- The fixed axle of a track's idler wheel; the wheel turns on it, the axle doesn't.
- Datum: the wheel's middle. Everything is the same on both sides.
- Two 6205 bearings (25 × 52 × 15) start 38 out.
- Spacer sleeves, 25.1 bore and 32 outside, fill the way from each bearing to the fork.
- The fork's cheeks have their inner faces 72 out and are 8 thick; an M16 bolt comes through each.
- Belt pull: 7.5 kN, shared by the bearings.
- Silty water, with grease behind seals.
- 80 a year.

Silty water reaches the ends, so I turn the axle from 420 stainless bar. It is 143 long and stops 0.5 short of each cheek. Each M16 bolt clamps cheek, sleeve and inner ring against a shoulder, so that nothing else has to hold the bearings. The 0.5 makes sure of the ring: ring and sleeve together are 34 long (15 + 19), and a 6205's ring may be 0.12 narrower, so on a journal of 34 the cheek could land on the axle's end and leave the ring loose. The journal is 33.5 long; with journals and sleeves held to ±0.1 in length, the sleeves always stand at least 0.18 proud.

The middle is 32 in diameter, which gives each ring a 3.5 mm shoulder at 38. The journals are 24.99: the inner rings stand still under load, so a slip fit will do and the bearings come off without a press.

Each end is tapped M16, 27 deep. That hollows the journal under the bearing, which makes it the section to check. With 3.75 kN on a lever of 30.5 the moment is 114 N m. On a ring of 25 over 16 that gives 90 MPa, which the steel carries easily.

CAD program (OpenSCAD, mm):

```openscad
// Idler axle.

$fn = 96;

PITCH = 2;  // M16
BELT_Y = 240;
WHEEL_SEAT = 38;
AXLE_D = 32;
FORK_T = 8;
TUB_Y = 148;
SIDE_T = 12;
SIDE_Y = TUB_Y + SIDE_T;

JOURNAL = 24.99;  // h6: the inner rings stand still, and sleeves clamp them
IDLER_END = BELT_Y - SIDE_Y - FORK_T;  // the cheek's inner face
END_GAP = 0.5;  // from the axle's end to the cheek, which must bear on the sleeve; journals are held to 0.1 in length
CHAMFER = 0.5;

// Corners of a blind thread's half section: the tap drill goes three pitches deeper.
function tap_hole(d, depth, top = 0) =
    let (r = (d - PITCH) / 2, end = top - depth - 3 * PITCH)
    [[d / 2, top], [d / 2, top - depth], [r, top - depth], [r, end], [0, end - r / tan(59)]];

// One end's half section, from the wheel seat out to the end and down the thread.
function axle_end(end) =
    let (r = JOURNAL / 2)
    concat(
        [[AXLE_D / 2, WHEEL_SEAT], [r, WHEEL_SEAT], [r, end - CHAMFER], [r - CHAMFER, end]],
        tap_hole(16, 27, end)
    );

function mirrored(points) = [for (k = [len(points) - 1 : -1 : 0]) [points[k].x, -points[k].y]];

// Origin at the wheel's middle; 6205 journals, and M16 in both ends.
module axle_section(inner, outer) {
    polygon(concat(mirrored(axle_end(inner)), axle_end(outer)));
}

module axle() {
    rotate_extrude()
        axle_section(IDLER_END - END_GAP, IDLER_END - END_GAP);
}

axle();
```
